This housing holds a robot joint's gear and motor and carries the next link on a side port. Barrel axis z and port axis x cross at the origin; the barrel is Ø90.

Along z:
- front face −60.5, with a threaded clamp ring M82×0.75, 4.5 thick
- crossed roller bearing Ø80×13 from −56
- gear ring Ø70×7.5, rear face −10, twelve M3 on Ø62
- shaft seal Ø32×4 from −9.3
- ball bearing Ø37×7 from −5
- stator Ø70×10 from 2.6, windings 5 beyond each end
- rear plate on 19.6, four M2.5 on Ø76 at 90, 150, 210, 270°
- cap rim through z = 34, rising 17° towards the port

Port: spigot Ø79.96 ending at x = 49.7; twelve radial M4 at x = 53.8, every 30° from 15° (−z towards +y), the first at 10°; band seat Ø87.

Grease must stay with the gear; wires enter by the port. Torque 56 N m, 129 when braking. 4,000 yearly.

Three openings and many inner walls would mean long milling from solid. At 4,000 a year a die casting in A380 with three slides pays. Only seats, end faces and holes are machined, the seats from about 0.6 mm of stock.

A 5 mm web behind the gear ring carries its screws and shuts the grease off; the port's core opens into the motor's room only. The twelve M3 holes go right through the web, so thread lock on their screws must seal them. Behind the web stand a hub for the ball bearing, a sleeve for the stator and four ribbed bosses for the rear plate. The shell round them is 2.5 mm at its thinnest and grows with the 1.2° draft.

The roller bearing needs a shoulder, here Ø72, which would leave 9 mm of solid wall behind it. Twenty-four flutes core this to 6.4 mm and leave ribs under the shoulder.

The port's collar is bored Ø80 and turned to Ø87. With its countersunk holes taken off it has about 14,000 mm³, so 129 N m in bending gives 9 MPa.

The part in CadQuery (millimetres):

```python
"""Large housing."""

import math
import cadquery as cq

BOND = 0.04  # glue line, on the diameter
BALL_FIT = 0.01  # ball bearings: interference on the shaft, play in the housing
LEAD = 0.4  # lead-in chamfer
PITCH = {1.6: 0.35, 2: 0.4, 2.5: 0.45, 3: 0.5, 4: 0.7, 6: 1}
CLEAR = {2: 2.4, 2.5: 2.9, 3: 3.4, 4: 4.5, 6: 6.6}
SUNK_HEAD = {3: 5.6, 4: 7.5}  # DIN 965
SINK = 0.1  # a sunk head lies this far down, and has a land as high
ODD_SCREW = 5  # one screw of each connection stands so many degrees off its place: the holes meet in one position only
RUN_OUT = 0.8  # the seats of band and spigot go on behind the shoulder
NECK = 0.6  # ports and tube ends are this much under the barrel's diameter
BLEND = 4.5  # between barrel and port
LEDGE = 1.1  # in a collar, where the spigot seats
DRAFT = 1.2
STOCK = 0.6
SHELL = 2.5
HUB_WALL = 2.5  # round the front motor bearing
WEB = 5
RELIEF = 0.7  # in the web, over the wave generator
REGISTER = 2  # centres the circular spline
BOSS_D, RIB_T = 6, 2.5
FLUTE_W, FLUTE_RIM = 5.5, 1.4  # flutes core the wall behind the main bearing's shoulder, and leave it ribs and an unbroken rim
PLATE_SCREWS = (90, 150, 210, 270)
SHIM_T = 0.2  # friction shim between flexspline and output flange
THREAD_END = 1


def tan(angle):
    return math.tan(math.radians(angle))


def tap_depth(screw, reach):
    return reach + 2 * PITCH[screw]


class Module:
    """One size of joint. Its origin lies where the axes of barrel and side port cross; the output is at -z, the cap at +z, the port at +x."""

    def __init__(
        m,
        barrel,  # diameter, front face, port's shoulder, collar's length
        cap,  # rim's height on the axis, its slant, top
        joint,  # spigot diameter, screw, screws
        gear,  # outside, bolt circle, screws, screw, length, pitch diameter
        roller,  # outside, width, ring thickness, the housing's shoulder, its flutes
        motor,  # outside, stack, end winding, wall of its sleeve, room under its winding
        ball,  # outside, width, seal outside, seal width
        rear,  # floor, screw radius
    ):
        m.d, m.front, m.port, m.band = barrel
        m.rim, m.slant, m.top = cap
        m.spigot, m.screw, m.screws = joint
        m.gear_d, m.gear_pcd, m.gear_screws, m.gear_screw, m.gear_l, m.teeth_d = gear
        m.roller_d, m.roller_w, m.ring_t, m.shoulder, m.flutes = roller
        m.motor_d, m.stack, m.winding, m.sleeve, m.under = motor
        m.ball_d, m.ball_w, m.seal_d, m.seal_w = ball
        m.floor, m.screw_r = rear
        m.r = m.d / 2
        m.collar = m.d - 3
        m.sunk = SUNK_HEAD[m.screw] + 5 * SINK
        m.screw_at = m.sunk / 2 + SINK - RUN_OUT  # from the collar's shoulder: as far from its free edge as the band hides
        m.thread, m.nut_t = m.roller_d + 2, m.ring_t - 0.5
        m.z_roller = -m.front + m.ring_t
        m.z_nut = m.z_roller + m.roller_w
        m.z_hub = m.z_nut + m.nut_t
        m.z_cup = m.z_hub + SHIM_T
        m.z_web = m.z_cup + m.gear_l
        m.z_front_ball = m.z_web + RELIEF + m.seal_w + 0.3
        m.z_stack = m.z_web + WEB + m.under + m.winding
        m.z_seat = m.z_stack + m.stack + m.winding + 2


LARGE = Module(barrel=(90, 60.5, 50.5, 8.5), cap=(34, 17, 61), joint=(80, 4, 12),
               gear=(70, 62, 12, 3, 28.8, 50.8), roller=(80, 13, 4.5, 72, 24),
               motor=(70, 10, 5, 1.7, 2.6), ball=(37, 7, 32, 4), rear=(3.5, 38))


def turned(corners):
    """The solid of an outline (r, z), turned about z. A corner (r, z, c) is chamfered by c, or rounded if c is negative."""
    section = cq.Workplane("XZ").moveTo(*corners[0][:2])
    for before, corner, after in zip(corners, corners[1:], corners[2:] + corners[:1]):
        if len(corner) == 2:
            section = section.lineTo(*corner)
            continue
        at, size = cq.Vector(*corner[:2]), corner[2]
        back, on = (cq.Vector(*before[:2]) - at).normalized(), (cq.Vector(*after[:2]) - at).normalized()
        leg = size if size > 0 else -size / math.tan(back.getAngle(on) / 2)
        start, end = at + back * leg, at + on * leg
        section = section.lineTo(start.x, start.y)
        if size > 0:
            section = section.lineTo(end.x, end.y)
        else:
            section = section.tangentArcPoint((end.x, end.y), relative=False)
    return section.close().revolve(360, (0, 0), (0, 1))


def around(radius, angles, z=0):
    return [cq.Location((0, 0, 0), (0, 0, 1), angle) * cq.Location((radius, 0, z)) for angle in angles]


def spaced(count, start=0):
    return [start + 360 * k / count for k in range(count)]


def at_port(m, body):
    """Turns a body from the z axis to the port's shoulder."""
    return body.rotate((0, 0, 0), (0, 1, 0), 90).translate((m.port, 0, 0))


def radial(m, diameter):
    """The places of a connection's screws on that diameter, z outward."""
    first, *others = spaced(m.screws, 180 / m.screws)
    collar = cq.Location((m.port, 0, 0), (0, 1, 0), 90)
    outward = cq.Location((0, 0, 0), (0, 1, 0), 90)
    return [collar * place * outward for place in around(diameter / 2, [first - ODD_SCREW, *others], m.screw_at)]


def collar_stock(m):
    """What is machined off a cast collar."""
    end = m.band + 2 * STOCK
    return turned([(0, -RUN_OUT), (m.spigot / 2, -RUN_OUT), (m.spigot / 2, m.band), (m.collar / 2, m.band),
                   (m.collar / 2, -RUN_OUT), (m.r + 1, -RUN_OUT), (m.r + 1, end), (0, end)])


def cast_collar(m):
    return cq.Workplane("XY").circle(m.collar / 2 + STOCK).extrude(m.band + STOCK)


def port_core(m, depth):
    """The drafted core that enters through a collar."""
    end, bore = m.band + STOCK, m.spigot / 2 - LEDGE
    return turned([(0, -depth), (bore - depth * tan(DRAFT), -depth), (bore + end * tan(DRAFT), end), (0, end)])


def housing_skin(m):
    barrel = cq.Workplane(cq.Plane((0, 0, -m.front), (-1, 0, 0), (0, 0, 1))).circle(m.r).extrude(2.5 * m.front)
    port = cq.Workplane(cq.Plane((0, 0, 0), (0, 0, -1), (1, 0, 0))).circle(m.r - NECK / 2).extrude(m.port)
    over_rim = (
        cq.Workplane("XY", origin=(0, 0, m.rim))
        .transformed(rotate=(0, -m.slant, 0))
        .rect(3 * m.d, 3 * m.d)
        .extrude(m.d)
    )
    return (
        barrel.union(port)
        .edges().filter(lambda e: e.geomType() not in ("LINE", "CIRCLE"))
        .fillet(BLEND)
        .union(at_port(m, cast_collar(m)))
        .cut(over_rim)
    )


def gear_room(m):
    """The cored room of main bearing and gear"""
    slope, start, floor = tan(DRAFT), -m.front - STOCK, m.z_web - STOCK
    seat, room, register, hole = m.roller_d / 2 - STOCK, m.shoulder / 2, m.gear_d / 2 - STOCK, m.seal_d / 2 - STOCK
    step, lip = m.z_nut - STOCK, m.z_web - REGISTER
    lean = (lip - step) * slope
    core = turned([(0, start), (seat + (step - start) * slope, start), (seat, step, -0.5), (room, step), (room - lean, lip, -0.5),
                   (register, lip), (register - 0.2, floor), (hole, floor), (hole - 0.3, m.z_front_ball + STOCK), (0, m.z_front_ball + STOCK)])

    height = m.z_web + WEB / 5 - step
    inset = height * slope
    wide = cq.Sketch().rect(FLUTE_W, FLUTE_W).vertices().fillet(1.5)
    narrow = cq.Sketch().rect(FLUTE_W - 2 * inset, FLUTE_W - 2 * inset).vertices().fillet(1.5 - inset)
    flute = (
        cq.Workplane("XY")
        .placeSketch(wide, narrow.moved(cq.Location((0, 0, height))))
        .loft(ruled=True)
        .val()
    )
    flutes = (
        cq.Workplane("XY")
        .pushPoints(around((m.roller_d - FLUTE_W) / 2 - FLUTE_RIM, spaced(2 * m.flutes)[1::2], step))
        .eachpoint(lambda place: flute.moved(place))
    )
    return core.union(flutes)


def shell_radius(m, z):
    return m.r - SHELL - (m.rim + m.r * tan(m.slant) - z) * tan(DRAFT)


def motor_room(m):
    """The cored room behind the web: it leaves the stator's sleeve, the front bearing's hub, and four ribbed bosses"""
    floor, top = m.z_web + WEB, m.z_seat + STOCK
    bore, sleeve, lean = m.motor_d / 2 - 0.4, m.motor_d / 2 + m.sleeve, (top - floor) * tan(DRAFT)
    hub, hub_top = m.ball_d / 2, m.z_front_ball + m.ball_w
    ribs = (
        cq.Workplane("XY", origin=(0, 0, floor - 1))
        .pushPoints(around((m.screw_r + m.r) / 2, PLATE_SCREWS))
        .rect(m.r - m.screw_r, BOSS_D - 1)
        .extrude(m.z_seat - floor, taper=DRAFT)
    )
    sleeve_ribs = (
        cq.Workplane("XY", origin=(0, 0, floor - 1))
        .pushPoints(around((sleeve - 1 + m.r) / 2, (120, 180, 240)))
        .rect(m.r - sleeve + 1, RIB_T)
        .extrude(m.z_seat - floor, taper=DRAFT)
    )
    boss = cq.Solid.makeCone(BOSS_D / 2 + lean, BOSS_D / 2, top - floor)
    bosses = (
        cq.Workplane("XY")
        .pushPoints(around(m.screw_r, PLATE_SCREWS, floor))
        .eachpoint(lambda place: boss.moved(place))
    )
    low = m.z_stack + m.stack - 1
    way_out = (  # way out for the motor's leads
        cq.Workplane("YZ", origin=(bore - 2, 0, 0))
        .polyline([(-4, low), (4, low), (4.5, top), (-4.5, top)])
        .close()
        .extrude(m.sleeve + 3.5)
    )
    return (
        turned([(0, m.z_front_ball + STOCK), (hub - STOCK - 0.2, m.z_front_ball + STOCK), (hub - STOCK + 0.1, hub_top), (hub + HUB_WALL, hub_top),
                (hub + HUB_WALL + 0.3, floor, -0.8), (bore - lean, floor, -0.6), (bore, top), (sleeve, top), (sleeve + lean, floor, -1),
                (shell_radius(m, floor), floor), (shell_radius(m, m.top), m.top), (0, m.top)])
        .cut(bosses)
        .cut(ribs)
        .cut(sleeve_ribs)
        .union(way_out)
    )


def side_room(m):
    """The cored port: it opens into the motor's room, and leaves the gear's room shut"""
    sill = m.z_web + WEB
    inside = turned([(0, -m.front), (shell_radius(m, sill), -m.front), (shell_radius(m, sill), sill), (shell_radius(m, m.top), m.top), (0, m.top)])
    return at_port(m, port_core(m, m.port)).cut(inside)


def gear_seats(m):
    """Bored from the front: the ring's thread, the main bearing's seat and shoulder, the circular spline's way and register, and the shaft seal's seat."""
    ring, seat, register, relief = m.thread / 2, m.roller_d / 2, m.gear_d / 2 + 0.01, m.teeth_d / 2 + 1
    end, clear, lip = m.z_roller + THREAD_END, m.gear_d / 2 + 0.2, m.z_web - REGISTER
    return [(ring, -m.front), (ring, end), (seat, end, 0.3), (seat, m.z_nut), (clear, m.z_nut), (clear, lip - 0.2), (register, lip + 0.2), (register, m.z_web),
            (relief, m.z_web), (relief, m.z_web + RELIEF), (m.seal_d / 2, m.z_web + RELIEF, LEAD), (m.seal_d / 2, m.z_front_ball + 1)]


def motor_seats(m):
    """Bored from the rear, each as diameter, floor and mouth: the front bearing slides into the first, the stator is bonded in the second."""
    return (m.ball_d + BALL_FIT, m.z_front_ball, m.z_front_ball + m.ball_w), (m.motor_d + BOND, m.z_stack, m.z_seat)


def housing(m):
    part = housing_skin(m)
    for room in (gear_room(m), motor_room(m), side_room(m), at_port(m, collar_stock(m))):
        part = part.cut(room)
    part = part.cut(turned([(0, -m.front), *gear_seats(m), (0, m.z_front_ball + 1)]))
    for diameter, floor, mouth in motor_seats(m):
        part = part.cut(turned([(0, floor), (diameter / 2, floor), (diameter / 2, mouth - LEAD), (diameter / 2 + 2 * LEAD, mouth + LEAD), (0, mouth + LEAD)]))
    seat = cq.Workplane("XY", origin=(0, 0, m.z_seat))
    web = cq.Workplane("XY", origin=(0, 0, m.z_web + WEB))
    return (
        part.cut(seat.circle(m.screw_r + BOSS_D / 2 + 0.3).extrude(2))
        .copyWorkplane(seat)
        .pushPoints(around(m.screw_r, PLATE_SCREWS))
        .hole(2.5, tap_depth(2.5, 8 - m.floor))
        .copyWorkplane(web)
        .pushPoints(around(m.gear_pcd / 2, spaced(m.gear_screws)))
        .hole(m.gear_screw, WEB)
        .copyWorkplane(cq.Workplane("XY"))
        .pushPoints(radial(m, m.collar + SINK))
        .cskHole(CLEAR[m.screw], m.sunk, 90, 5)
    )


result = housing(LARGE)
```
